A floor-tag reader must hang close to the floor at the rear of a transport robot, below its chassis plate.

Datum: midway between two M4 threads in the plate's underside, which are 30 mm apart across the robot. The plate is 6 mm thick.
- The reader's top is 114 mm below the datum. It is 52 mm wide and 9 mm high, and reaches from 43 mm behind the datum to 27 mm ahead.
- It is held from below by two M3 screws, 30 mm apart, 15 mm ahead of the datum.
- A belt pulley turns from 25 mm ahead, within 35 mm of the plate.
- The reader weighs 40 g, but a kick or floor debris may push it with 200 N along the robot. The bracket must not bend.
- All screws are driven from below, with the robot assembled.
- 300 a year.

The reader's weight is nothing; the kick decides. A C of 5 mm sheet, 52 mm wide like the reader, is laser-cut and bent twice. Pushed forward at the reader, it bends most in the top leg, 116 mm higher, where two 4.5 mm screw holes leave 43 mm of width: 200 N x 116 mm on 43 x 5 mm gives 130 MPa. In S355 it yields only at about 550 N, so a harder knock is survived too.

The upright stands 25 mm behind the datum and both legs point forward. The top leg is 35 mm long and ends 10 mm ahead of the datum, well clear of the pulley. The lower leg is 48 mm long and has two M3 threads for the reader; 5 mm of steel makes nuts needless.

The M4 screws lie above the lower leg. Two 9 mm holes in it, straight below, let the 7 mm heads and the driver through, and the reader covers them afterwards. The inside bend radius is 8 mm. Powder coating protects it near the floor.

The part in OpenSCAD (millimetres):

```openscad
// Low bracket. x runs forward along the robot, z up from the floor; the brief's datum lies at (-291, 0, 160).

$fn = 96;
eps = 0.01;

SIDES = [-1, 1];  // left, right; or rear, front
PLATE_Z = 160;
LOW_W = 52;
LOW_Y = -316;
LOW_Z = 46;
LOW_TOP_L = 35;
LOW_FOOT_L = 48;
LOW_T = 5;
LOW_R = 8;  // inside the bends
BRACKET_PITCH = 30;  // between its screws
LOW_SCREW_Y = LOW_Y + LOW_TOP_L - 10;
FLOOR_SCREW_Y = LOW_Y + LOW_FOOT_L - 8;

CLEAR_M4 = 4.5;
TAP_D = 3;

// x, top and diameter of each pair of holes
LOW_HOLES = [
    [LOW_SCREW_Y, PLATE_Z, CLEAR_M4],
    [LOW_SCREW_Y, LOW_Z + LOW_T, 9],  // the lower pair lets screw and driver through
    [FLOOR_SCREW_Y, LOW_Z + LOW_T, TAP_D]
];

// A block with its two rear corners rounded, set in from the bracket's outer skin
module outline(inset, length) {
    bend = LOW_R + LOW_T;
    hull() {
        for (z = [LOW_Z + bend, PLATE_Z - bend])
            translate([LOW_Y + bend, z])
                circle(r = bend - inset);
        translate([LOW_Y + bend, LOW_Z + inset])
            square([length - bend, PLATE_Z - LOW_Z - 2 * inset]);
    }
}

module profile() {
    difference() {
        outline(0, LOW_FOOT_L);
        outline(LOW_T, LOW_FOOT_L + 1);
        // the top flange is shorter than the foot
        translate([LOW_Y + LOW_TOP_L, LOW_Z + 2 * LOW_T])
            square([LOW_FOOT_L, PLATE_Z - LOW_Z]);
    }
}

module bracket() {
    difference() {
        rotate([90, 0, 0])
            linear_extrude(height = LOW_W, center = true)
                profile();
        for (hole = LOW_HOLES, s = SIDES)
            translate([hole[0], s * BRACKET_PITCH / 2, hole[1] - LOW_T - eps])
                cylinder(d = hole[2], h = LOW_T + 2 * eps);
    }
}

bracket();
```
